We need the handle that draws a drive tray into its bay against 60 N and pushes it at least 4 mm out again. The hand may use 25 N. All positions are from the hinge pin's centre at mid-height.

The pin is 2 mm, between ears 20 mm apart. The bay's wall is 7.4 mm outboard and 4 mm thick; its front edge is 4.9 mm ahead. An opening in it starts 0.1 mm behind the pin and spans heights −5 to +8 mm. The handle opens 60°, where its back lands on a stop.

Inboard, a sliding catch holds it shut. The catch is 5.6 mm high, its nose 68.6 mm from the pin, its holding face 3.6 mm behind it; the catch's cover starts at 70.6 mm. A torsion spring, 3.7 mm across and high, sits round the pin below the middle.

Cooling air, 0.55 l/s, enters through the handle. Two light pipes, 1.2 mm square, reach into the shut handle and end 2.4 mm ahead of the pin, 11.8 and 14.4 mm inboard, 6.4 mm down. UL 94 V-0; 200,000 a year; when shut, nothing over 12 mm ahead of the pin.

The 60 N against a 25 N hand needs a ratio of at least 2.4. The room up to the catch gives far more: 70.2 mm to the tip and at most 10.2 mm to the hook, so the tip needs 8.7 N.

The lever is moulded in PC V0. The hook is about 10.3 mm high and reaches 2.7 mm into the wall's opening. Beside it the plate's end forms a heel, undercut by 25°. As the lever opens, the hook swings inboard and the heel swings out onto the wall's front edge. At 60° it has pushed the tray 5.3 mm out.

A concave plate, 2.4 mm thick, keeps the front low. Three windows, 15.3 mm wide, pass the air. The ribs above and below them carry the bending: with the hand's full 25 N at the tip, about 29 MPa, half of PC's yield stress. Hook and hub are cored to keep the walls even, and a gap in the hub takes the spring.

At the tip a lip with a sloped lead pushes the catch aside; the catch then enters an eye 6.4 mm high. Two 1.8 mm square holes show the lights, flared behind so that they swing clear of the pipes.

CAD program (FreeCAD, mm):

```python
"""Lever. The hinge pin's centre lies at x = 45.6, y = 14.1, z = 0 (PIVOT); x runs outboard, y to the front, z up."""

import FreeCAD as App
import Part
from FreeCAD import Vector
from math import cos, radians, sin, sqrt, tan

HEIGHT = 25.4
GAP = 103
DRAFT, FILLET = 1, 0.5
SHEET = 1.2
OUTSIDE = GAP / 2 + SHEET
TOP = HEIGHT / 2
BAY_X = OUTSIDE + 0.3
FACE_R, FACE_X, FACE_Y = 145, 6, 15.7
CENTRE = Vector(FACE_X, FACE_Y + FACE_R, 0)
PLATE_T = 2.4
RECESS_DEPTH, RECESS_H, RECESS_BEVEL = 1.1, 18.6, 1.4
RECESS_ENDS = ((-39.1, -38.3), (37.5, 35))  # x at the face, x at the floor
FLOOR_R, BACK_R = FACE_R + RECESS_DEPTH, FACE_R + PLATE_T
MOUTH_Y = 19
POCKET_Z = 10
PIVOT = Vector(45.6, 14.1, 0)
PIN_D = 2
HUB_HOLE_D = PIN_D + 0.2
LEVER_X, PLAY = (-24.6, 50.8), 0.25
HEEL_LEAN = 25  # the heel is drawn out and undercut, to bear rearward on the bay's front edge and eject the tray by 5
WINDOW_X, WINDOW_W, WINDOW_Z, BAR_W = -22.3, 15.3, 7.8, 2.6
WINDOWS = [WINDOW_X + i * (WINDOW_W + BAR_W) for i in range(3)]
RIB_Y, BELLY_Y, RIB_T, HUB_R, HUB_LEAN = 8.4, 9.2, 1.2, 2.8, 8
HOOK_Z, HOOK_R, HOOK_Y = (-3.8, 6.7), 3.4, 17.3
TOOTH_X, TOOTH_Y, HOOK_END = (BAY_X - 0.2, 55.8), 13.8, (53.5, 8.8)
HOOK_BACK = [(PIVOT.x, PIVOT.y - HUB_R + 0.3), (HOOK_END[0] - 1, HOOK_END[1])]
HOOK_CORE = (50.4, 13.3, 2.2, 4.4)  # x, y, width, length
HUB_CORE = (45.9, 17.3, 3.4, 1.8)
LIP_Y, LIP_H, LIP_LAND, EYE_Y, EYE_H = 10.25, 8, 0.5, 13.6, 6.4  # the lip, and an eye over it for the catch
RAMP = 20
LAMP_X, LAMP_Z, LAMP_PITCH = 32.5, -6.4, 2.6
LAMPS = [LAMP_X - LAMP_PITCH / 2, LAMP_X + LAMP_PITCH / 2]
PIPE_HOLE = 1.8
UP = Vector(0, 0, 1)


def arc_y(x, radius):
    """Where an arc about the face's centre crosses x."""
    return CENTRE.y - sqrt(radius**2 - (x - CENTRE.x) ** 2)


def way(angle):
    return Vector(cos(radians(angle)), sin(radians(angle)), 0)


def polygon(points):
    """A closed wire through the points."""
    points = [Vector(*p) for p in points]
    return Part.makePolygon(points + points[:1])


def slab(wire, reach):
    """A flat outline at z = 0, extruded by reach both up and down."""
    return Part.Face(wire).translated(UP * -reach).extrude(UP * (2 * reach))


def edge_near(shape, x, y):
    """The edge whose middle lies nearest to x, y at z = 0."""
    return min(shape.Edges, key=lambda e: e.CenterOfMass.distanceToPoint(Vector(x, y, 0)))


def block(x, z, y, radius=0):
    """A drafted block: the ranges x and z hold at y[0], and it narrows toward y[1]; radius rounds its sides and far end."""
    inset = abs(y[1] - y[0]) * tan(radians(DRAFT))
    (low, a), (high, b) = sorted([(y[0], 0), (y[1], inset)])
    part = Part.makeWedge(
        x[0] + a, low, z[0] + a, z[0] + b, x[0] + b,
        x[1] - a, high, z[1] - a, z[1] - b, x[1] - b,
    )
    if radius:
        part = part.makeFillet(radius, [e for e in part.Edges if abs(e.CenterOfMass.y - y[0]) > 0.01])
    return part


def drum(radius):
    """All that lies in front of an arc about the face's centre."""
    return Part.makeCylinder(radius, 4 * HEIGHT, CENTRE - UP * (2 * HEIGHT))


def recess():
    """The bevelled recess that runs along lever and latch."""
    half = [(FLOOR_R, RECESS_H / 2 - RECESS_BEVEL), (FACE_R - RECESS_DEPTH, RECESS_H / 2 + RECESS_BEVEL)]
    profile = polygon([(CENTRE.x + r, CENTRE.y, z) for r, z in half + [(r, -z) for r, z in half[::-1]]])
    ring = Part.Face(profile).revolve(CENTRE, UP, 360)
    ends = []
    for rim, floor in RECESS_ENDS:
        foot = Vector(floor, arc_y(floor, FLOOR_R), 0)
        slope = Vector(rim, arc_y(rim, FACE_R), 0) - foot
        ends.append((foot - slope, foot + slope * 3))
    (low_left, high_left), (low_right, high_right) = ends
    span = slab(polygon([low_left, (FACE_X, 0, 0), low_right, high_right, high_left]), HEIGHT)
    return ring.common(span)


def tapered_core(width, length, depth, radius=0.8, taper=0.6):
    """A core with rounded corners that stands on z = 0 and narrows upward."""
    a, b = width / 2 - radius, length / 2 - radius
    end = radius - depth * tan(radians(taper))
    across = polygon([(-a - radius, -b, 0), (a + radius, -b, 0), (a + end, -b, depth), (-a - end, -b, depth)])
    along = polygon([(-a, -b - radius, 0), (-a, b + radius, 0), (-a, b + end, depth), (-a, -b - end, depth)])
    parts = [Part.Face(along).extrude(Vector(2 * a, 0, 0))]
    for i, (x, y) in enumerate([(a, b), (-a, b), (-a, -b), (a, -b)]):
        corner = Part.makeCone(radius, end, depth, Vector(0, 0, 0), UP, 90)
        corner.rotate(Vector(0, 0, 0), UP, 90 * i)
        corner.translate(Vector(x, y, 0))
        parts.append(corner)
    return Part.Face(across).extrude(Vector(0, 2 * b, 0)).multiFuse(parts).removeSplitter()


def lever_cores(side):
    """Pockets that lighten hook and hub, from above or below."""
    web = sum(HOOK_Z) / 2 + side * 0.8
    cores = []
    for (x, y, *size), floor in [(HOOK_CORE, web)] + [(HUB_CORE, HOOK_Z[0] + 1.6)] * (side > 0):
        core = tapered_core(*size, POCKET_Z - side * floor)
        if side > 0:
            core.rotate(Vector(0, 0, 0), Vector(1, 0, 0), 180)
        core.translate(Vector(x, y, side * POCKET_Z))
        cores.append(core)
    return cores


tip, heel = LEVER_X
flank = PIVOT + way(-HUB_LEAN) * HUB_R
hook = slab(
    polygon([*HOOK_BACK, HOOK_END, (TOOTH_X[1], TOOTH_Y), (TOOTH_X[0], TOOTH_Y), (TOOTH_X[0], HOOK_Y), (PIVOT.x, HOOK_Y)]),
    TOP,
)
hook = hook.makeFillet(0.25, [edge_near(hook, TOOTH_X[1], TOOTH_Y)])
hook = hook.makeFillet(HOOK_R, [edge_near(hook, TOOTH_X[0], HOOK_Y)])
hook = hook.common(block((PIVOT.x - 1, TOOTH_X[1] + 1), HOOK_Z, (MOUTH_Y, 0)))

# Ribs and hub behind the plate
foot = PIVOT - Vector(0, HUB_R, 0)
rear = (RIB_Y - 2, MOUTH_Y + 2)
outline = Part.makePolygon([
    Vector(*p)
    for p in [flank, flank + way(90 - HUB_LEAN) * 7, (tip, MOUTH_Y + 2), (tip, RIB_Y), (WINDOW_X, RIB_Y),
              (WINDOWS[1], BELLY_Y), (WINDOWS[-1] + WINDOW_W, BELLY_Y), foot]
])
hub_arc = Part.Arc(foot, PIVOT + way(-(90 + HUB_LEAN) / 2) * HUB_R, flank).toShape()
lever = slab(Part.Wire(outline.Edges + [hub_arc]), TOP)
lever = lever.common(block((WINDOW_X - RIB_T, heel + 1), (PLAY - POCKET_Z, POCKET_Z - PLAY), (MOUTH_Y + 1, 0)))
lever = lever.cut(drum(BACK_R - 0.5)).fuse(hook).removeSplitter()
lever = lever.cut(
    block((WINDOWS[-1] + WINDOW_W + RIB_T - 0.2, PIVOT.x - HUB_R), (-WINDOW_Z - 0.2, WINDOW_Z), rear, FILLET)
)
lever = lever.cut(block((PIVOT.x - 2 * HUB_R, TOOTH_X[1] + 1), (-WINDOW_Z - 0.2, HOOK_Z[0] + 0.2), rear))

lead = (LIP_Y - LIP_LAND - RIB_Y) * tan(radians(RAMP))
lip = slab(
    polygon([(tip, LIP_Y - LIP_LAND), (tip + lead, RIB_Y), (WINDOW_X - 0.5, RIB_Y), (WINDOW_X - 0.5, LIP_Y), (tip, LIP_Y)]),
    LIP_H / 2,
)
eye = Part.makeBox(4 * RIB_T, EYE_Y - LIP_Y, EYE_H, Vector(WINDOW_X - 2 * RIB_T, LIP_Y, -EYE_H / 2))
lever = lever.fuse(lip).cut(eye).removeSplitter()

# Face plate
corner, undercut = Vector(heel, arc_y(heel, FACE_R), 0), way(90 - HEEL_LEAN) * TOP
plan = slab(polygon([(tip, 0), corner - undercut, corner + undercut, (tip, 2 * MOUTH_Y)]), TOP)
plate = plan.common(drum(BACK_R)).cut(drum(FACE_R))
plate = plate.makeFillet(
    0.3, [e for e in plate.Edges if abs(e.CenterOfMass.distanceToPoint(CENTRE) - FACE_R) < 0.01]
)
lever = lever.fuse(plate).removeSplitter().cut(recess())
for x in WINDOWS:
    lever = lever.cut(block((x, x + WINDOW_W), (-WINDOW_Z, WINDOW_Z), rear, FILLET))

# Lamp windows, flared behind to swing clear of the pipes
flared = PIPE_HOLE + 2 * PLATE_T * tan(radians(5))
for x in LAMPS:
    front = arc_y(x, FLOOR_R) + 0.3
    sections = []
    for y, size in ((front, PIPE_HOLE), (front - PLATE_T, flared)):
        r = size / 2
        sections.append(
            polygon([(x - r, y, LAMP_Z - r), (x + r, y, LAMP_Z - r), (x + r, y, LAMP_Z + r), (x - r, y, LAMP_Z + r)])
        )
    lever = lever.cut(Part.makeLoft(sections, True, True))

lever = lever.cut(Part.makeCylinder(HUB_HOLE_D / 2, HEIGHT, PIVOT - UP * TOP))
for core in lever_cores(1) + lever_cores(-1):
    lever = lever.cut(core)

result = lever
Part.show(result)
```
